We need a shield for the outside of a robot's track frame. It takes knocks from rubble, and comes off alone whenever the track is tensioned. Coordinates are (rearward, up from ground), in mm.

- Front fixing: a boss at (-208,149) with four M6 threads on a 33 circle, the first 20 degrees up from the rearward direction.
- Rear fixing: M8 threaded ends at (157,182) and (165,149).
- Wheels that pass through its plane: front wheel, radius 65, at (-320,85); idler, radius 65, as far back as (-377,203); upper roller, radius 50, at (80,290).
- The track runs round these wheels and through the same plane. The underside of its upper run falls forward from (72,339) to (-422,259), and rearward from (100,336) to (433,194).
- The drive sprocket's guard stays on when the shield comes off. Its front wall crosses the plane at 206.5 rearward, from 130 to 243 up.
- Bolt heads of two sprung wheels rise to 101 between -115 and 167.
- A pivot screw at (26,141) should stay reachable.

Sixty a year, used on both sides of the robot.

A flat plate has no hand, so one part serves both sides of the robot. I cut it by laser from 4.76 mm S235: thick enough to shrug off stones without ribs, and cheap to replace. It is painted with the hull.

The outline fills the space between the wheels. Arcs of 70 mm radius clear the front wheel and the idler, run fully back, by 5 mm. The roller gets a 76 mm arc. The top edge passes the track by about 10 mm at its nearest, and the rear edge ends 2.5 mm ahead of the guard. Over the sprung wheels the lower edge stays at about 110 or higher, so their bolt heads pass beneath it at full travel. Between them a lobe drops to shield the pivot, with a 30 mm hole through which a key reaches its screw.

Four 6.6 mm and two 9 mm holes take the fixings, so four screws and two nuts free the plate. Five further 6.6 mm holes near the middle stay empty.

CAD program (build123d, mm):

```python
"""Side plate."""

import math
from functools import cache
from build123d import *

FRAME_T = 4.76
CLEAR = {3: 3.4, 4: 4.5, 5: 5.5, 6: 6.6, 8: 9, 10: 11, 12: 13.5, 16: 18}
TRACK_BAND = 10
TREAD = 10
RUN_Z = TRACK_BAND + TREAD
WHEEL_D = 130
IDLER = (-412, 195)
FRONT_WHEEL = (-320, RUN_Z + WHEEL_D / 2)
ROLLER = (80, 290)
PIVOT = (26, 141)
STUDS = [(-208, 149), PIVOT, (165, 238)]
SLIDE_ANGLE, SLIDE_RANGE = 13, (-4, 36)  # the idler's slide: degrees up toward the rear, and travel from IDLER, rearward positive
SIDE_PLATE = [(-20, 293, 6), (-377, 258), (-319, 165), (-262, 80), (-214, 80, 6), (-171, 109, 15), (-20, 114, 10), (26, 78, 16), (72, 113, 10), (204, 121, 6), (204, 249, 6), (149, 269, 6), (80, 280)]
ROLLER_NOTCH, WHEEL_NOTCH, PIVOT_PEEP = 76, 70, 30
BOSS_SCREW_R = 16.5
BOSS_CLOCK = 20
SPARE_AT, SPARE_HOLES, SPARE_TOP = (-72, 196), (40, 20), 29  # five empty holes in the side plate
STANDOFFS = [(157, 182), (165, 149)]
DOWN = (Align.CENTER, Align.CENTER, Align.MAX)


def polar(radius, angle, centre=(0, 0)):
    return centre[0] + radius * math.cos(math.radians(angle)), centre[1] + radius * math.sin(math.radians(angle))


def grid(dx, dy, z=0):
    return [Pos(i * dx / 2, j * dy / 2, z) for i in (-1, 1) for j in (-1, 1)]


def outline(*corners, treat=fillet):
    """A face through corners (u, v), or (u, v, size) where the corner is rounded or chamfered."""
    with BuildSketch() as sketch:
        Polygon(*[c[:2] for c in corners], align=None)
        for corner in corners:
            if len(corner) == 3:
                treat(sketch.vertices().sort_by_distance(corner[:2])[0], corner[2])
    return sketch.sketch


def drill(places, d, depth):
    """Holes down from places whose z points out of the work."""
    with Locations(*places):
        Cylinder(d / 2, depth, align=DOWN, mode=Mode.SUBTRACT)


def pierce(plane, points, d, t):
    drill([plane.location * Pos(*p, t) for p in points], d, t)


BOSS_SCREWS = [polar(BOSS_SCREW_R, BOSS_CLOCK + 90 * k, STUDS[0]) for k in range(4)]


def slide_place(along=0):
    return Location(polar(along, SLIDE_ANGLE, IDLER), SLIDE_ANGLE)


@cache
def make_side_plate():
    with BuildPart() as plate:
        with BuildSketch():
            add(outline(*SIDE_PLATE))
            with Locations(ROLLER):
                Circle(ROLLER_NOTCH, mode=Mode.SUBTRACT)
            with Locations(FRONT_WHEEL, slide_place(SLIDE_RANGE[1])):
                Circle(WHEEL_NOTCH, mode=Mode.SUBTRACT)
        extrude(amount=FRAME_T)
        pierce(Plane.XY, [PIVOT], PIVOT_PEEP, FRAME_T)
        pierce(Plane.XY, BOSS_SCREWS, CLEAR[6], FRAME_T)
        drill([Pos(*SPARE_AT, FRAME_T) * p for p in (*grid(*SPARE_HOLES), Pos(0, SPARE_TOP))], CLEAR[6], FRAME_T)
        pierce(Plane.XY, STANDOFFS, CLEAR[8], FRAME_T)
    return plate.part


result = make_side_plate()
```
